Design the driven pulley on a planer's cutter drum. The motor's pulley is 20 mm across and turns at 19,500 rpm; the drum should do 15,000. The belt is a PJ section with six ribs, 2.34 mm apart at 40 degrees.

Measure outward from the face of the bearing's inner ring, which is 18.4 mm across outside and which the pulley must hold in place. The shaft has a plain seat of 10.98 mm up to 4.5, then a right-hand M10 thread from 7.5 to 20. The belt turns the pulley in the direction that tightens this thread. The belt's middle is at 10.7. A fixed plate's outer face is at 2, with a 24 mm opening round the shaft, and the inside of a guard is at 23.

Torque reaches 0.76 N m. It must come off with ordinary tools when the bearing is changed. We need 12,000 a year.

The ratio gives the diameter: 20 x 19,500 / 15,000 = 26 mm.

Since the belt's torque tightens the thread, the pulley simply screws on and needs no key or lock nut. A thread centres poorly, though, so the first 5.5 mm of the bore is a plain 11 mm seat with 0.02 mm of play on the shaft. The thread behind it engages over 12.5 mm.

A hub 17 mm across and 3 mm long reaches through the plate's opening and presses on the inner ring only. It holds the rim 1 mm clear of the plate. The rim carries six grooves, 2.1 mm deep and centred at 10.7. Outside it a 14 mm hexagon takes a spanner. The pulley ends at 22, which leaves 1 mm to the guard.

I turn it from free-cutting steel bar, seat and grooves true to each other, then mill the hexagon and blacken it.

The part in OpenSCAD (millimetres):

```openscad
// Drum pulley.

$fn = 96;
eps = 0.01;

DRUM_PULLEY = [26, 10];
PULLEY_L = 22;
HUB_D = 17;
HUB_L = 3;
RIM_END = 18.4;
HEXAGON = 14;
HUB_BORE = 11;  // centres a pulley on its shaft
HUB_DEPTH = 5.5;
GROOVE_DEPTH = 2.1;  // belt section PJ, ISO 9982
GROOVE_ROOT = 0.5;
GROOVE_ANGLE = 40;
GROOVES = [for (k = [0:5]) (HUB_L + RIM_END) / 2 + 2.34 * (k - 2.5)];

// A groove's section under the radius r, as points [r, z].
function vee(r, z, root = GROOVE_ROOT, depth = GROOVE_DEPTH) =
    let (top = root / 2 + depth * tan(GROOVE_ANGLE / 2))
    [[r, z - top], [r - depth, z - root / 2], [r - depth, z + root / 2], [r, z + top]];

module make_pulley(d, thread) {
    difference() {
        union() {
            // hub and grooved rim
            rotate_extrude()
                polygon(concat(
                    [[0, 0], [HUB_D / 2, 0], [HUB_D / 2, HUB_L], [d / 2, HUB_L]],
                    [for (z = GROOVES) for (p = vee(d / 2, z)) p],
                    [[d / 2, RIM_END], [0, RIM_END]]
                ));
            translate([0, 0, RIM_END - eps])
                cylinder(d = 2 * HEXAGON / sqrt(3), h = PULLEY_L - RIM_END + eps, $fn = 6);
        }
        translate([0, 0, -eps])
            cylinder(d = thread, h = PULLEY_L + 2 * eps);
        translate([0, 0, -eps])
            cylinder(d = HUB_BORE, h = HUB_DEPTH + eps);
    }
}

make_pulley(DRUM_PULLEY[0], DRUM_PULLEY[1]);
```
